- The moving stem of a vacuum interrupter must slide straight and must not turn, or it would twist its thin bellows. This part guides it.
- Datum: the lower face of a steel ring on the interrupter. The ring has a 29 mm bore and three M4 threads, 23 mm from the axis and 120° apart.
- The copper stem is 24 mm across, with two flats 21 mm apart. It rises 8 mm to close, and up to 2 mm more with wear, 25,000 times, without grease.
- It carries 630 A, none of which should pass through the guide.
- A nut on the stem comes to 8 mm below the datum at the highest.
- Fitters need a fixed mark for measuring contact wear against the flexible conductor on the stem. Its top lies 26 mm below the datum when closed with new contacts; its front edge is 32 mm from the axis.
- 3,600 a year.

Nylon PA6 slides on copper without grease and insulates, so no current crosses the sliding gap. Moulding gives the keyed hole, the flange and the mark in one piece.

The body is 24 mm long and tapers from 28.9 to 28.3 mm, which fits the 29 mm bore and frees it from the mould. With the 3 mm flange the stem is guided over 27 mm. The hole copies the stem's flats. It has draft too: play is 0.37 mm a side at the flange and 0.11 mm at the inner end.

The 58 mm flange has three 4.5 mm holes for the screws. It is only 3 mm thick, so flange and low screw heads stay clear of the rising nut.

For the wear mark, a tab 22 mm wide reaches out in front of the conductor, or to the side on the left pole, and turns down at 34 to 37 mm from the axis. Its tip is 16 mm below the seat, so a closed stem with new contacts reads 10 mm, and one worn by 2 mm reads 8 mm.

CAD program (FreeCAD, mm):

```python
"""Guide bush. Keyed to the stem's flats; contact wear is measured from the tab."""

import FreeCAD as App
import Part
from FreeCAD import Vector
from math import cos, radians, sin, tan

CLEAR = {3: 3.4, 4: 4.5, 5: 5.5, 6: 6.6, 8: 9, 10: 11, 12: 13}  # clearance holes
STEM_D = 24
STEM_FLATS = 21
GUIDE_FLANGE_D = 58
GUIDE_FLANGE_T = 3
GUIDE_D = 29
GUIDE_L = 24
GUIDE_SCREWS = [(23 * cos(radians(a)), 23 * sin(radians(a))) for a in (90, 210, 330)]


def patch(z, u0, v0, u1, v1):
    """A rectangular wire at height z."""
    return Part.makePolygon([
        Vector(u0, v0, z), Vector(u1, v0, z), Vector(u1, v1, z), Vector(u0, v1, z), Vector(u0, v0, z),
    ])


flange = Part.makeCylinder(GUIDE_FLANGE_D / 2, GUIDE_FLANGE_T, Vector(0, 0, -GUIDE_FLANGE_T))
guide = Part.makeCone(GUIDE_D / 2 - 0.05, GUIDE_D / 2 - 0.35, GUIDE_L)
tab = Part.makeBox(22, 37, GUIDE_FLANGE_T, Vector(-11, -37, -GUIDE_FLANGE_T))

# The tab's lip narrows by 1 degree a side
d = 13 * tan(radians(1))
lip = Part.makeLoft([
    patch(-GUIDE_FLANGE_T, -11, -37, 11, -34),
    patch(-GUIDE_FLANGE_T - 13, -11 + d, -37 + d, 11 - d, -34 - d),
], True, True)

bush = flange.multiFuse([guide, tab, lip]).removeSplitter()

# The bore: a cone with two flats, all narrowing upwards by 0.55 degrees
bore_l = GUIDE_FLANGE_T + GUIDE_L
d = bore_l * tan(radians(0.55))
r = STEM_D / 2 + 0.37
x = STEM_FLATS / 2 + 0.37
bore = Part.makeCone(r, r - d, bore_l, Vector(0, 0, -GUIDE_FLANGE_T))
flats = Part.Face(Part.makePolygon([
    Vector(-x, -STEM_D, -GUIDE_FLANGE_T),
    Vector(x, -STEM_D, -GUIDE_FLANGE_T),
    Vector(x - d, -STEM_D, GUIDE_L),
    Vector(-x + d, -STEM_D, GUIDE_L),
    Vector(-x, -STEM_D, -GUIDE_FLANGE_T),
])).extrude(Vector(0, 2 * STEM_D, 0))
bush = bush.cut(bore.common(flats))

for u, v in GUIDE_SCREWS:
    bush = bush.cut(Part.makeCylinder(CLEAR[4] / 2, GUIDE_FLANGE_T, Vector(u, v, -GUIDE_FLANGE_T)))

result = bush.removeSplitter()
Part.show(result)
```
